Two 2.5 inch drives, stacked, must come out of a server together without tools. Design what holds them.

Datum: the drives' centre line (x), their connector end (y, positive toward the sockets), and the underside of your part (z). The drives are 69.85 wide, 100.45 long and 7 thick, with their undersides at z 1.3 and 8.7. Their M3 side holes lie at y -14 and -90.6, 3 mm above each underside.

The part rests on spacers. Two fixed studs stand at (-26.2, 4.5) and (34.8, 4.5), with 4 mm necks 1.3 mm high under 7 mm heads. A captive thumb screw's ferrule, with a 5 mm shank flared to 6, goes at (-5.2, -105.5). A 3 mm upright pin with a 2 mm tail goes at (-20.2, -105.5). Both are flush below.

The two sockets share one body between the studs, at x -17.2 to 26.8, y 0.5 to 6.5 and up to z 15, and enter each drive 4.5 mm.

Sliding 6 mm toward -y must unplug the drives and free the studs. Keep within x -41 to 48 and below z 17. Make 10,000 a year.

Drives screwed at their sides suggest a channel. I bend it from 1 mm galvanised steel in a progressive die. It is 70.6 mm wide inside, 0.75 mm over the drives, with walls 15.5 mm high.

The sheet fits under the 1.3 mm stud necks with 0.3 mm to spare. Two forks reach round the studs. Each has a 4.5 mm slot for the neck that widens to 7.5 mm after 6 mm of slide, so the head then passes and the cage lifts straight off.

Each wall has four places for M3 screws, 3.4 mm wide. The lower holes lie 4.3 mm up, too near the bend to stay round, so they run out through it as open slots.

A tongue at the other end carries the ferrule and the pin, whose holes are countersunk below so that the flared tails end flush. Four 20 x 26 mm windows lighten the floor.

CAD program (CadQuery, mm):

```python
"""Drive cage. Here the drives' centre line lies at x -43.8 and their connector end at y 130; the underside is at z 0."""

import cadquery as cq

T = 1
R = 1
PIN_D = 3
M3 = 3.4
SHOULDER_STEP = 0.5
PEEN = 0.5
KNOB = (-49, 24.5)
STUDS = [(-70, 134.5), (-9, 134.5)]
CAGE = (-79.6, -8)
CAGE_WALL = 15.5
CAGE_Y = (33, 122)
DRIVE_END = 130
CAGE_PIN = (-64, 24.5)
CAGE_SLIDE = 6
CAGE_STUD = (4, 7)
FORK = 14
FERRULE_D = 6
DRIVE_ZS, DRIVE_HOLES, DRIVE_HOLE_Z = (1.3, 8.7), (14, 90.6), 3  # two 2.5 inch drives of SFF-8201, 7 thick


def countersink(at, d, hole, deep):
    return (
        cq.Workplane("XZ", origin=(*at, 0))
        .polyline([(0, 0), (d / 2, 0), (hole / 2, deep), (hole / 2, T), (0, T)])
        .close()
        .revolve(360, (0, 0, 0), (0, 1, 0))
    )


def pin_seat(d):
    """The countersink into which a pin's tail is peened."""
    tail = d - 2 * SHOULDER_STEP
    return tail + 2 * PEEN, tail, PEEN


(x0, x1), (y0, y1), ((left, stud_y), (right, _)) = CAGE, CAGE_Y, STUDS
half, screw_ys = FORK / 2, [DRIVE_END - y for y in DRIVE_HOLES]
forks = [(x1 - 2.5, y1 + 2.5), (right + half, y1 + 2.5), (right + half, stud_y + half), (right - half, stud_y + half), (right - half, DRIVE_END),
         (left + half, DRIVE_END), (left + half, stud_y + half), (x0 + 2.5, stud_y + half)]


def trough(width, bottom, r):
    """Block up to the top of the walls, with its lower long edges rounded."""
    return (
        cq.Workplane("XY", origin=((x0 + x1) / 2, y0, bottom))
        .box(width, y1 - y0, CAGE_WALL - bottom, centered=(True, False, False))
        .edges("|Y").edges("<Z").fillet(r)
    )


cage = trough(x1 - x0 + T, 0, R + T).cut(trough(x1 - x0 - T, T, R))

floor = (
    cq.Workplane("XY")
    .polyline([(x0 + 2.5, 19.5), (KNOB[0] + 9, 19.5), (KNOB[0] + 14, 28), (x1 - 2.5, 28), *forks])
    .close()
    .extrude(T)
    .edges("|Z").fillet(1.5)
)
knob_seat = cq.Workplane("XY").center(*KNOB).circle(7.5).extrude(T)
cage = cage.union(floor.union(knob_seat))

for d, start in zip(CAGE_STUD, (0, CAGE_SLIDE)):  # keyholes, open toward the sockets (+y)
    cage = cage.cut(
        cq.Workplane("XY")
        .pushPoints([(x, y + start + 10) for x, y in STUDS])
        .slot2D(20 + d + 0.5, d + 0.5, 90)
        .extrude(T)
    )

windows = (
    cq.Workplane("XY", origin=((x0 + x1) / 2, 76, 0))
    .rarray(28, 34, 2, 2)
    .rect(20, 26)
    .extrude(T)
    .edges("|Z").fillet(3)
)
cage = cage.cut(windows)

drive_holes = (
    cq.Workplane("YZ")
    .pushPoints([(y, z + DRIVE_HOLE_Z) for y in screw_ys for z in DRIVE_ZS])
    .circle(M3 / 2)
    .extrude(x0 - T)
)
cage = cage.cut(drive_holes)

# the lower holes run out through the bends
run_outs = (
    cq.Workplane("XY")
    .pushPoints([(x, y) for x in CAGE for y in screw_ys])
    .box(8, M3, DRIVE_ZS[0] + DRIVE_HOLE_Z, centered=(True, True, False))
)
cage = cage.cut(run_outs)

for at, d in ((CAGE_PIN, PIN_D), (KNOB, FERRULE_D)):
    cage = cage.cut(countersink(at, *pin_seat(d)))

result = cage
```
